- Moves filtered water upward through a round duct in a pool robot.
- Duty: 17 m³/h against 0.05 bar.
- Datum: where the flat on the motor shaft begins; plus is upward.
- Shaft: 8 mm, with a flat 3 mm from its axis, ends at 16 mm, with an M4 thread in the end.
- Duct: 57.6 mm bore at 0, narrowing by 0.02 mm per mm upward. Fixed guide vanes start at 34 mm. The motor's neck ends 5 mm below the datum.
- Speed 2,900 rpm, anticlockwise from above; 0.3 Nm, 0.4 Nm peak.
- Runs in pool water up to 35 °C, with particles up to about 50 µm.
- Volume: 6,000 a year.

17 m³/h through the ring between hub and duct is about 2 m/s upward. Much flow against little pressure calls for an axial impeller.

Three blades each turn 74° over 16 mm of height, a lead of 78 mm. At 48 turns a second that is 3.8 m/s without slip, about twice what the flow needs, which leaves room for slip and pressure. The flow is still to be tested.

Each blade covers only 74° of its 120°, so none hides another, and the mould opens straight along the axis without unscrewing. The blades are about 1.6 mm thick at the hub and 2.8 at the tip. At 55 mm across they clear the duct by at least 1.1 mm.

A D-shaped bore takes the torque. Its last 8 mm are straight for a true fit; there 0.4 Nm presses the flat's edge with about 21 MPa, which glass-filled polypropylene takes. An M4 screw through the 3 mm end wall holds it on.

The part in CadQuery (millimetres):

```python
"""Impeller. The flat on the motor shaft, the brief's datum, begins at z = DECK_Z here; +z is upward."""

import math
import cadquery as cq

WALL = 3
DRAFT = 0.6
SEAT_LENGTH = 8
DECK_Z = 238
DECK_RIM = 262
PUMP_SHAFT_D = 8
PUMP_SHAFT_END = 254
IMPELLER_R, BLADE_SWEEP, BLADE_ARC, BLADE_H = 27.5, -74, -14, 16  # left-handed blades


def tan(angle):
    return math.tan(math.radians(angle))


def polar(r, angle):
    return r * math.cos(math.radians(angle)), r * math.sin(math.radians(angle))


def peg(d, z0, z1, draft=DRAFT):
    """A round boss or core pin, d across at its root z0."""
    points = [(0, z0), (d / 2, z0), (d / 2 - abs(z1 - z0) * tan(draft), z1), (0, z1)]
    return cq.Workplane("XZ").polyline(points).close().revolve(360, (0, 0), (0, 1))


def bore(d, z0, z1):
    return cq.Workplane("XY", origin=(0, 0, z0)).circle(d / 2).extrude(z1 - z0)


def sector(r0, r1, a0, a1, z=0):
    inner, outer = ([polar(r, a) for a in (a0, (a0 + a1) / 2, a1)] for r in (r0, r1))
    return (
        cq.Workplane("XY", origin=(0, 0, z))
        .moveTo(*outer[0])
        .threePointArc(outer[1], outer[2])
        .lineTo(*inner[2])
        .threePointArc(inner[1], inner[0])
        .close()
    )


def flatted(d, flat, z, grow=0):
    """The outline of a shaft or bore with one flat on +x."""
    r, x = d / 2 + grow, flat + grow
    y = math.sqrt(r * r - x * x)
    return cq.Workplane("XY", origin=(0, 0, z)).moveTo(x, y).threePointArc((-r, 0), (x, -y)).close()


def seat_hole(d, flat, floor, mouth, straight=SEAT_LENGTH):
    """A moulded seat: straight at its floor, with draft from there to its mouth."""
    step = floor + math.copysign(straight, mouth - floor)
    root = flatted(d, flat, step)
    end = flatted(d, flat, mouth, abs(mouth - step) * tan(DRAFT))
    drafted = cq.Solid.makeLoft([root.val(), end.val()], True)
    return root.extrude(floor - step), cq.Workplane(obj=drafted)


def blade_room():
    """A blade ends in blunt edges at the sides of this sector."""
    return sector(4, IMPELLER_R + 5, BLADE_ARC / 2, BLADE_SWEEP + BLADE_ARC / 2, DECK_Z).extrude(BLADE_H + 2)


def blade_ramp():
    """The room under a blade, up to its middle."""
    ramp = sector(5, IMPELLER_R + 4, BLADE_ARC / 2, -120, DECK_Z + 1).twistExtrude(BLADE_H, BLADE_SWEEP)
    return ramp.intersect(blade_room())


blade = sector(6, IMPELLER_R, 0, BLADE_ARC, DECK_Z + 1).twistExtrude(BLADE_H, BLADE_SWEEP).intersect(blade_room())
# under the blades the hub's draft runs the other way
blade_root = peg(15.2, DECK_Z + 1, DECK_Z + 1 + BLADE_H, draft=-1).intersect(blade_ramp())

impeller = peg(15, DECK_Z, PUMP_SHAFT_END + WALL)
for shape in (blade, blade_root):
    for angle in (0, 120, 240):
        impeller = impeller.union(shape.rotate((0, 0, 0), (0, 0, 1), angle))

for tool in seat_hole(PUMP_SHAFT_D + 0.1, 3.05, PUMP_SHAFT_END, DECK_Z):
    impeller = impeller.cut(tool)
impeller = impeller.cut(bore(4.3, DECK_Z, DECK_RIM))

result = impeller
```
